The upper half of a shaft clamp, this part is pulled down over a slit ring by M8 x 20 screws at 8.3 kN each. Measured down from the slit ring's top, the cone there is 71 mm across and widens at a 15° half angle for 14.5 mm. The lower clamping ring, 115.6 mm across, lies from 17 to 28 mm and has ten M8 threads on a 100 mm circle; it must be able to come 3 mm closer, and its screws should be covered while turning. A fixed cover lies at 38 mm, with lifting lugs outside a 142 mm circle, and the shaft moves 0.8 mm either way. The clamp has to come apart after years in place. We build 200 a year.

Like any ring wedged on a cone, it is stretched hard: about 33 kN of hoop pull, or 180 MPa through the web at a jack-screw hole. Aged 17-4PH bar takes that with margin. The collar is turned, then drilled.

The web is 14 mm thick, which leaves the 3 mm of draw above the lower ring. Its screw heads are sunk 8.5 mm, so the top is flush and 5.5 mm of metal remains under them.

A skirt with a 116 mm bore hangs down to 30 mm. It covers the lower ring and the screw ends and stands 8 mm above the cover in mid-travel. With 127 mm outside, the collar clears the lugs by 7.5 mm.

Two opposite screw holes are tapped M10. The M8 screws pass through them, and jack screws there push the lower ring away if the cones stick.

The part in build123d (millimetres):

```python
"""Collar. z runs up from the skirt's lower edge; the slit ring's top is at z = 30."""

from math import radians, tan
from build123d import *

EDGE, BREAK = 1, 0.5  # chamfers
CLEAR = {4: 4.5, 6: 6.6, 8: 9}
SINK_D, SINK_DEPTH = 15, 8.5  # counterbore of an M8 socket screw
COLLAR_D = 127
COLLAR_H = 30
COLLAR_T = 14
COLLAR_CIRCLE = 100
COLLAR_SCREWS = 10
JACKS, JACK_THREAD = 2, 10  # screw holes that are tapped, to jack the cones apart
PRESSURE_D = 116
TAPER = 15
CONE_D = 71


def section(*corners):
    """Half section about z, from corners (diameter, z) or (diameter, z, chamfer)."""
    with BuildSketch(Plane.XZ) as sketch:
        Polygon(*[(d / 2, z) for d, z, *_ in corners], align=None)
        for d, z, *size in corners:
            if size:
                chamfer(sketch.vertices().sort_by_distance((d / 2, z))[0], *size)
    return sketch.sketch


def cone(length):
    """Diameter of a clamping cone at this length from its small end."""
    return CONE_D + 2 * length * tan(radians(TAPER))


skirt = COLLAR_H - COLLAR_T
with BuildPart() as collar:
    revolve(section((PRESSURE_D, 0, BREAK), (COLLAR_D, 0, BREAK), (COLLAR_D, COLLAR_H, BREAK), (CONE_D, COLLAR_H, EDGE),
                    (cone(COLLAR_T), skirt), (PRESSURE_D, skirt)))
    with Locations((0, 0, COLLAR_H)), PolarLocations(COLLAR_CIRCLE / 2, COLLAR_SCREWS):
        CounterBoreHole(CLEAR[8] / 2, SINK_D / 2, SINK_DEPTH)
    with PolarLocations(COLLAR_CIRCLE / 2, JACKS):
        Hole(JACK_THREAD / 2)

result = collar.part
```
